Two upright ribs carry the linear rails of a laser cutter's height axis; 200 a year. Measure forward from the back plate's front face, upward from its bottom edge and sideways from the rib's own centreline.

The slide's rear face runs 78 mm forward, on guide blocks 28 mm high over the rail's seat. The rail is 15 mm wide and 310 long, with M4 screws every 60 mm from 39 to 279 up, and must be held straight. The back plate, 337 high, offers M6 screws at 24, 124, 194 and 304 up and dowels of 6 mm at 49 and 279. A top plate lies on the rib's upper end, with an M8 screw 28 mm forward.

Moving parts and a guard leave 18 mm to either side. If the nozzle strikes the sheet, each guide block pulls or pushes with 0.95 kN. The two rails have to be set parallel at assembly.

The slide and its blocks fix the depth: 78 − 28 = 50 mm. For width I take 30 mm, which leaves 3 mm to the neighbours on both sides. The rib is milled from 6061 flat bar, 337 mm long like the back plate, so the top plate rests on both.

The rail can't be trusted to lie straight by its screws alone. Beside its seat runs a shoulder 3 mm high over the full length, and the rail is pushed against it before tightening. That leaves one thing to set at assembly, the angle of one rib to the other. The M6 screws allow it; then the two dowel seats, 11 mm deep, are drilled and reamed through the back plate, and the rib goes back to the same place each time.

Threads are deep because aluminium is soft: 12 mm for the M4 rail screws, 14 for M6 and 20 for the M8 in the end. A pull of 0.95 kN is light even for a single M4.

The part in CadQuery (millimetres):

```python
"""Z rib."""

import cadquery as cq

PITCH = {3: 0.5, 4: 0.7, 5: 0.8, 6: 1, 8: 1.25, 10: 1.5, 12: 1, 20: 2.5, 24: 1.5}
DOWEL = (6, 30)
DOWEL_HOLE = 11
RAIL = {25: (23, 22, 16.6, 7, 11, 9), 15: (15, 15, 11, 4.5, 7.5, 5.3)}
RAIL_PITCH = 60
Z_RAIL = 310
BACK_X, BACK_THICK, BACK_Z, BACK_HEIGHT = 162, 25, 1011, 337
BACK_FACE = BACK_X + BACK_THICK
RIB, Z_RAIL_Y, Z_RAIL_MID = (50, 30), 60, 1170
RIB_SCREWS, RIB_DOWELS, RIB_SHOULDER = (1035, 1135, 1205, 1315), (1060, 1290), 3
TOP_PLATE_SCREWS = [(x, way * y) for x, y in ((BACK_X + BACK_THICK / 2, 100), (BACK_FACE + 28, Z_RAIL_Y)) for way in (-1, 1)]


def row(pitch, count):
    return [(k - (count - 1) / 2) * pitch for k in range(count)]


def pegs(plane, points, d, length):
    return plane.pushPoints(points).circle(d / 2).extrude(length)


def blind_threads(body, plane, points, size, depth):
    core = round(size - PITCH[size] + 0.01, 1)
    return (
        body
        .cut(pegs(plane, points, size, depth))
        .cut(pegs(plane, points, core, depth + 3 * PITCH[size]))
    )


def drilled(body, heights, d, depth):
    """Blind holes with the drill's point."""
    drill = (
        cq.Workplane("XY")
        .polyline([(0, 0), (0, d / 2), (depth, d / 2), (depth, d / 2 - 0.1), (depth + 0.29 * d, 0)])
        .close()
        .revolve(360, (0, 0), (1, 0))
    )
    for z in heights:
        body = body.cut(drill.translate((0, 0, z)))
    return body


def rail_screws(length):
    return row(RAIL_PITCH, length // RAIL_PITCH)


depth, width = RIB
shoulder_y = RAIL[15][0] / 2

# Each plane's normal points into the rib
back = cq.Workplane("YZ")
front = cq.Workplane("ZY", origin=(depth, 0, 0))
top = cq.Workplane("YX", origin=(0, 0, BACK_HEIGHT))

rib = (
    cq.Workplane("XY")
    .polyline([
        (0, -width / 2),
        (depth, -width / 2),
        (depth, shoulder_y),
        (depth + RIB_SHOULDER, shoulder_y),
        (depth + RIB_SHOULDER, width / 2),
        (0, width / 2),
    ])
    .close()
    .extrude(BACK_HEIGHT)
)
rib = drilled(rib, [z - BACK_Z for z in RIB_DOWELS], DOWEL[0], DOWEL_HOLE)
rib = blind_threads(rib, back, [(0, z - BACK_Z) for z in RIB_SCREWS], 6, 14)
rib = blind_threads(rib, front, [(Z_RAIL_MID + z - BACK_Z, 0) for z in rail_screws(Z_RAIL)], 4, 12)
rib = blind_threads(rib, top, [(0, TOP_PLATE_SCREWS[2][0] - BACK_FACE)], 8, 20)

result = rib
```
